One plate joins housing, motor and jaw head in our three-jaw gripper, and keeps them on one axis. Datum: centre of its underside, with angles from +x.

Below it:
- the motor, with a 22 mm pilot 2 mm high and M3 threads 4.5 mm deep on 26 x 26 mm;
- the housing, with M3 threads on 44 x 28 mm and 3 mm dowels at x = ±18, y = 18 that stand up 10 mm and need 4 mm or more in the head.

Above it:
- the head, which rests on the plate. Its M3 threads lie 33.5 mm out, 5.5 mm either side of the lines at 60, 180 and 300 degrees, and are reached from below;
- a turning hub, 15 mm across, whose end comes down to 3 mm above the datum. Around it the head is hollow, 45 mm across, with 7 mm free above the plate.

Room in the head is 38 mm from the axis along those three lines and 29.2 mm between them. It carries 0.34 N m from the motor and 210 N downward. 500 a year.

Position matters most here, so the pilot bore and dowel holes are finished in one set-up, in a plate milled from 6061-T6 and anodised. The pilot bore is 22.03 mm and goes right through, which also lets the hub down into the plate.

At 5 mm thick the dowels still reach 5 mm into the head. The outline is a triangle with its corners cut off: 29 mm to the flanks and 37.8 mm to the ends, enough to surround the outer screws.

The housing screws from above and the head screws from below sit in 3.2 mm counterbores, which bury their heads. The motor screws are sunk only 0.9 mm. That leaves 4.1 mm of plate under the head, so an M3 x 8 screw enters the motor by 3.9 mm and can't bottom in its 4.5 mm thread.

CAD program (CadQuery, mm):

```python
"""Base plate."""

import math
import cadquery as cq

JAW_ANGLES = (60, 180, 300)
CLEARANCE = {2.5: 2.9, 3: 3.4}
SCREW = 3
CBORE_D, CBORE_DEPTH, MOTOR_CBORE_DEPTH = 6, 3.2, 0.9
DOWEL_D = 3
SLIP = 0.03
LEAD_IN, EDGE = 0.5, 0.3
TIE_HOLES = (44, 28)  # housing screws
DOWEL_SPAN, DOWEL_Y = 36, 18  # dowels through body, base plate and head; both at the back, so that these fit one way only
PLATE_T = 5
PLATE_FLANK = 29
PLATE_END = 37.8
PLATE_R = 4.5
HEAD_SCREW_R, HEAD_SCREW_SPAN = 33.5, 11
MOTOR_HOLES = 26
PILOT_D = 22


def turned(x, y, angle):
    """The point x, y turned about the axis."""
    c, s = math.cos(math.radians(angle)), math.sin(math.radians(angle))
    return x * c - y * s, x * s + y * c


def corners(w, d):
    return [(-w / 2, -d / 2), (w / 2, -d / 2), (w / 2, d / 2), (-w / 2, d / 2)]


HEAD_SCREWS = [turned(HEAD_SCREW_R, side * HEAD_SCREW_SPAN / 2, a) for a in JAW_ANGLES for side in (-1, 1)]
DOWELS = [(side * DOWEL_SPAN / 2, DOWEL_Y) for side in (-1, 1)]
TIE_SCREWS = corners(*TIE_HOLES)
MOTOR_SCREWS = corners(MOTOR_HOLES, MOTOR_HOLES)


def top(z):
    return cq.Workplane("XY", origin=(0, 0, z))


def underside(z):
    return cq.Workplane(cq.Plane(origin=(0, 0, z), xDir=(1, 0, 0), normal=(0, 0, -1)))


def from_below(points):
    """The points as the underside's workplane sees them, with y reversed."""
    return [(x, -y) for x, y in points]


def plate_blank():
    """A triangle with its corners cut off, just outside the head screws."""
    flanks = (
        cq.Workplane("XY")
        .polygon(3, 4 * PLATE_FLANK)
        .extrude(PLATE_T)
        .rotate((0, 0, 0), (0, 0, 1), JAW_ANGLES[0])
    )
    ends = cq.Workplane("XY").polygon(3, 4 * PLATE_END).extrude(PLATE_T)
    return flanks.intersect(ends).edges("|Z").fillet(PLATE_R)


plate = plate_blank().faces("|Z").edges().chamfer(LEAD_IN)

# NEMA 14 pilot
plate = (
    plate.copyWorkplane(underside(0))
    .pushPoints([(0, 0)])
    .cskHole(PILOT_D + SLIP, PILOT_D + SLIP + 2 * LEAD_IN, 90)
)

plate = (
    plate.copyWorkplane(top(PLATE_T))
    .pushPoints(MOTOR_SCREWS)
    .cboreHole(CLEARANCE[SCREW], CBORE_D, MOTOR_CBORE_DEPTH)
)
plate = (
    plate.copyWorkplane(top(PLATE_T))
    .pushPoints(TIE_SCREWS)
    .cboreHole(CLEARANCE[SCREW], CBORE_D, CBORE_DEPTH)
)
plate = (
    plate.copyWorkplane(underside(0))
    .pushPoints(from_below(HEAD_SCREWS))
    .cboreHole(CLEARANCE[SCREW], CBORE_D, CBORE_DEPTH)
)
plate = (
    plate.copyWorkplane(underside(0))
    .pushPoints(from_below(DOWELS))
    .cskHole(DOWEL_D + SLIP, DOWEL_D + SLIP + 2 * EDGE, 90)
)

result = plate
```
